When a survey boat's outboard drive is tilted up for the trailer, a bought index plunger holds it there. This part carries the plunger beside the starboard transom bracket. Positions are from the tilt pin's axis, forward and up.

- Tilt pin: 16 mm, at (0, 0).
- M8 screw into the end of a tie rod: at (14, −200).
- Plunger: thread M20 × 1.5, at (−179, −48); a thin nut locks it on the outside. Its pin enters an 8 mm plate of the drive, 8 mm inboard of this part.
- The raised drive turns about the tilt pin with 110 N·m for each g; the trailer gives 3 g.
- A gear wheel reaches into the part's plane between 48 and 92 mm aft of the pin, from 12 to 28 mm below it.
- Salt spray. One per boat, 20 a year.

The three holes make a triangle, so I cut a triangular frame from 12 mm 6061-T6 plate. The laser gives the outline. The pin's hole is then reamed and the plunger's thread tapped in a jig, and the part is hard-anodised against salt. A layer of 0.05 mm grows out of each wall by half its thickness, so the hole is first reamed 0.05 mm over size, and the thread is cut with a tap 0.1 mm over size.

The plunger stands 185 mm from the pin, so 110 N·m puts 595 N on it for each g, or 1.8 kN at 3 g. That acts 18 mm inboard of the part's middle and bends it by 32 N·m. One strut alone, 20 × 12 mm at its narrowest, would see 32,000 / 480 = 67 MPa. The screw's share is 110 / 0.2 = 550 N for each g.

With stress that low, the middle can go, and a three-cornered window takes it out. The upper edge dips to a waist just behind the pin, and passes about 7 mm below the gear wheel. The 12 mm of thickness gives the M20 thread eight turns.

The part in FreeCAD (millimetres):

```python
"""Lock arm. Carries the plunger that holds the raised drive; the tilt pin and the thrust rod's screw tie it to the bracket.

The raised drive asks 110 N m: for each g, 600 N of the plunger's pin and 550 N, which is 15 MPa, of the screw."""

import math
import FreeCAD as App
import Part
from FreeCAD import Vector

PIN_D = 16
THRUST_ROD = (14, -200)
LOCK_R = 185
LOCK_ANGLE = 75
ARM_T = 12
ARM_RIM = 18


def sin(degrees):
    return math.sin(math.radians(degrees))


def cos(degrees):
    return math.cos(math.radians(degrees))


def tilted(dx, dz, degrees):
    """Where a point of the swivel goes when the drive tilts up."""
    return dx * cos(degrees) + dz * sin(degrees), dz * cos(degrees) - dx * sin(degrees)


def outline(*corners):
    """A polygon; the third number of a corner rounds it."""
    points = [Vector(u, v, 0) for u, v, radius in corners]
    arcs = []
    for i, (u, v, radius) in enumerate(corners):
        point = points[i]
        back = (points[i - 1] - point).normalize()
        ahead = (points[(i + 1) % len(points)] - point).normalize()
        half = back.getAngle(ahead) / 2
        reach = radius / math.tan(half)
        middle = (back + ahead).normalize() * (radius / math.sin(half) - radius)
        arcs.append((point + back * reach, point + middle, point + ahead * reach))
    edges = []
    for i, arc in enumerate(arcs):
        edges.append(Part.LineSegment(arcs[i - 1][2], arc[0]).toShape())
        edges.append(Part.Arc(*arc).toShape())
    return Part.Face(Part.Wire(edges))


def pocket(d, height, x, y):
    """A cutter for a hole through the arm, from 2 above its top down."""
    return Part.makeCylinder(d / 2, height + 2, Vector(x, y, ARM_T + 2), Vector(0, 0, -1))


LOCK = tilted(0, -LOCK_R, LOCK_ANGLE)

rim, (x, z), (rod_x, rod_z) = ARM_RIM, LOCK, THRUST_ROD
waist = (-2 * rim, -2 * rim - 2, 20)  # clear of the gear wheel
foot = [(rod_x - 20, rod_z - 14, 12), (rod_x + 13, rod_z - 14, 12)]
up = Vector(0, 0, ARM_T)

arm = outline((rim, rim, 14), (-rim, rim, 14), waist, (x - rim, z + rim, 14), (x - rim, z - rim, 14), *foot).extrude(up)
arm = arm.cut(outline((-3, z - 14, 12), (x + 15, z - 14, 10), (2, rod_z + 5, 10)).extrude(up))

arm = arm.cut(pocket(PIN_D, ARM_T, 0, 0))
arm = arm.cut(pocket(8.5, ARM_T, *THRUST_ROD))
arm = arm.cut(pocket(20, ARM_T, *LOCK))

sink = PIN_D + 1
arm = arm.cut(Part.makeCone(1, sink / 2 + 1, sink / 2, Vector(0, 0, ARM_T + 1 - sink / 2)))

result = arm
Part.show(result)
```
